The toothed track of a robotic pool cleaner returns round a small rear wheel on each side; 60,000 a year, the same left and right. Distances are outward from the face of the fixed mount.
- Mount: an acetal journal 24 mm in diameter, tapering to 23.5 at 23.9. Its flange is 47 mm across and 2.5 thick, behind the face. Three screw heads, 5.6 mm across and 2.4 high, stand on the face on a 39 mm circle.
- Track: inner teeth 3.5 mm high, 4.4 wide at the root and 2.8 at the tip, from 1 to 27. Pitch 9.94 mm, measured 1.3 mm outside the band's inner face.
- The front wheel has 40 teeth; this one turns twice as fast, at 60 rpm.
- An acetal keeper disc faces it at 27.3 and guides the track's outer side. Its 15.1 mm shank passes through the middle.
- On the right, six 5 mm pegs on a 38 mm circle, 3 mm long, take up to 3.7 N m from the wheel to a brush.
- Runs wet, with grit, unlubricated.

Twice the front wheel's speed means 20 teeth. The band's middle then runs at 20 × 9.94 / 2π = 31.65 mm, and the wheel's radius is 1.3 less, 30.35 mm. The teeth leave the track's about 1.3 mm of play, room for grit and stretch.

Injection moulding forms teeth and bore at once. The journal and the keeper disc are acetal, and acetal on acetal wears fast without grease, the more so with grit. So the wheel is of unfilled PBT, which runs well on acetal and takes up little water; its tool is cut for that shrinkage. The bore has 0.3 mm of play and tapers with the journal, so draft costs no fit. Endwise the hub has 0.3 mm at each end.

The wheel is a cup: a hub and a rim, each under 3 mm thick, joined by a web at the outer end. Its open side lets the rim reach over the mount's flange, where a low flange guides the track's teeth from inside.

Six 5.3 mm holes in the 2.7 mm web take the pegs. 3.7 N m puts 32 N on each, or 2.4 MPa. On the left they stay empty, and one tool makes both wheels.

CAD program (FreeCAD, mm):

```python
"""Rear wheel, of unfilled PBT since it runs on acetal. Its flange guides the track's teeth from inside; the keeper disc does so from outside.

Z points outward from the robot's middle; the mount's face lies at z = 163.
"""

import math
import FreeCAD as App
import Part
from FreeCAD import Vector

DRAFT = 0.6
THIN = 2.5
PLAY = 0.3  # on the diameter, in wet plain bearings
BAND = 2.6
FRONT_R = 62
FRONT_TEETH = 40
REAR_TEETH = 20
TOOTH_H = 3.5
WHEEL_TOOTH = (4.4, 3.8)
REAR_R = (FRONT_R + BAND / 2) * REAR_TEETH / FRONT_TEETH - BAND / 2  # the band bends about its middle, where track and wheels share a pitch of 9.94
REAR_FLANGE_X = (161.5, 163.7)
REAR_WEB_X = (187.3, 190)
STUB_D = 24
HUB_D = 14.6
PEG_CIRCLE = 38
PEG_D = 5
DISC_X = 160.5


def tan(angle):
    return math.tan(math.radians(angle))


def outline(points, inset=0, z=0):
    """The closed wire through counterclockwise corners (x, y), moved inward by inset."""
    spots = [Vector(x, y, z) for x, y in points]
    corners = []
    for k, spot in enumerate(spots):
        come = (spot - spots[k - 1]).normalize()
        go = (spots[(k + 1) % len(spots)] - spot).normalize()
        inward = Vector(0, 0, 1).cross(come + go).normalize()
        corners.append(spot + inward * (inset / math.cos(come.getAngle(go) / 2)))
    return Part.makePolygon(corners + corners[:1])


def drafted(points, z0, z1, draft=DRAFT):
    """An outline at z0, extruded to z1 and narrowing on the way."""
    return Part.makeLoft([outline(points, 0, z0), outline(points, abs(z1 - z0) * tan(draft), z1)], True, True)


def wheel_teeth(radius, count, z0, z1):
    """The teeth that drive the track; a gap lies on X."""
    root, tip = WHEEL_TOOTH
    tooth = drafted([(radius - TOOTH_H - 1, -root / 2), (radius - 0.1, -tip / 2), (radius - 0.1, tip / 2), (radius - TOOTH_H - 1, root / 2)], z0, z1)
    return [tooth.rotated(Vector(0, 0, 0), Vector(0, 0, 1), 360 * (k + 0.5) / count) for k in range(count)]


rim, (inner, flange), (web, outer) = REAR_R - TOOTH_H, REAR_FLANGE_X, REAR_WEB_X
bore, start = (STUB_D + PLAY) / 2, DISC_X + THIN + 0.3
profile = [
    (bore + 0.6, start), (bore + 2.4, start), (bore + 2.7, web), (rim - 2.9, web), (rim - 2.6, inner),
    (REAR_R - 0.1, inner), (REAR_R - 0.1, flange), (rim, flange), (rim - 0.3, outer),
    (HUB_D / 2 + 0.4, outer), (HUB_D / 2 + 0.4, web), (bore - 0.25, web), (bore, start + 0.6),
]
face = Part.Face(Part.makePolygon([Vector(x, 0, z) for x, z in profile + profile[:1]]))
wheel = face.revolve(Vector(0, 0, 0), Vector(0, 0, 1), 360)
wheel = wheel.fuse(wheel_teeth(REAR_R, REAR_TEETH, flange - 0.5, outer)).removeSplitter()

peg = Part.makeCylinder((PEG_D + PLAY) / 2, outer - web, Vector(PEG_CIRCLE / 2, 0, web))
wheel = wheel.cut([peg.rotated(Vector(0, 0, 0), Vector(0, 0, 1), 60 * k) for k in range(6)])

result = wheel
Part.show(result)
```
